We need a former for a solenoid winding: 3,000 turns of 0.335 mm enamelled wire with tape over it, 4.2 W cold, and copper that may reach 115 °C.

Datum: the top of the steel washer it stands on, z up. Through its middle goes a 20 mm steel core. Around it is a can of 41 mm bore, with its roof at z 58.5. A rubber ring of 2.5 mm cord between former and roof should be squeezed to 2.0.

Both leads must leave downward, insulated from the steel. The washer is 12 thick and has a slot 6.2 wide, open at its edge, with its round inner end centred 17 mm from the axis. Under it the base has a matching notch, 1.8 deep. The former must not turn. The winding's start has to get out from under the layers above it. 3,000 a year.

At 3,000 a year a mould pays, and glass-filled PBT stands the hot copper. The mould's halves form the bore, the cheeks' outer faces and the spout; two slides form the winding space.

The height is 58.5 less 2.0 for the rubber ring: 56.5 mm. The bore is 20.4 at mid-height and widens by draft to 20.9 at the ends. With a 23.2 mm barrel the wall is 1.4 to 1.15 mm. The cheeks are 40.5 across, 0.25 clear of the can, and thin from 1.5 to 1.3 so the slides release.

That leaves 53.5 mm of winding length. Wound to 39.1 mm, the space is 425 mm² for 264 mm² of copper, a fill of 0.62.

A spout, 6 mm in diameter and 13.5 long, passes the washer's slot and enters the base's notch. It insulates the leads in its 3.4 mm bore and stops the former turning. A groove in the lower cheek, 0.6 deep, takes the winding's start out.

The part in OpenSCAD (millimetres):

```openscad
// Bobbin. Its middle lies on z = 0. The spout keys it, and takes the leads past the steel; their splices are potted in it.

$fn = 96;
eps = 0.01;

COIL_RING_H = 2;
NECK_Z = 24.5;
POLE_TOP_Z = 95;
WASHER_T = 12;
BOBBIN_D = 40.5;
BOBBIN_BORE = 20.4;
BARREL_D = 23.2;
CHEEK_T = 1.5;
CHEEK_RIM = 1.3;
DRAFT = 0.5;
BOBBIN_Z = NECK_Z + WASHER_T;
BOBBIN_L = POLE_TOP_Z - COIL_RING_H - BOBBIN_Z;
LEAD_R = 17;
SPOUT_D = 6;
SPOUT_BORE = 3.4;
SPOUT_L = WASHER_T + 1.5;
START_GROOVE_W = 1.5;  // takes the winding's start out under its layers
START_GROOVE_FLOOR = 0.9;

end = BOBBIN_L / 2;

// Half section of a round piece, as [diameter, z] points.
module section(points) {
    polygon([for (p = points) [p[0] / 2, p[1]]]);
}

module start_groove(length) {
    translate([BARREL_D / 2, -START_GROOVE_W / 2, START_GROOVE_FLOOR - end])
        cube([length, START_GROOVE_W, CHEEK_T]);
}

module spout() {
    translate([LEAD_R, 0, -end - SPOUT_L])
        cylinder(h = SPOUT_L + eps, r1 = SPOUT_D / 2 - SPOUT_L * tan(DRAFT), r2 = SPOUT_D / 2);
}

// Widens towards the spout's tip.
module spout_bore() {
    length = SPOUT_L + CHEEK_T + eps;
    translate([LEAD_R, 0, CHEEK_T - end - length])
        cylinder(h = length, r1 = SPOUT_BORE / 2 + length * tan(DRAFT), r2 = SPOUT_BORE / 2);
}

difference() {
    union() {
        rotate_extrude()
            for (m = [0, 1])
                mirror([0, m])
                    section([
                        [BOBBIN_BORE, 0],
                        [BARREL_D, 0],
                        [BARREL_D, end - CHEEK_T],
                        [BOBBIN_D, end - CHEEK_RIM],
                        [BOBBIN_D, end],
                        [BOBBIN_BORE + BOBBIN_L * tan(DRAFT), end]
                    ]);
        spout();
    }
    spout_bore();
    start_groove(BOBBIN_D);
}
```
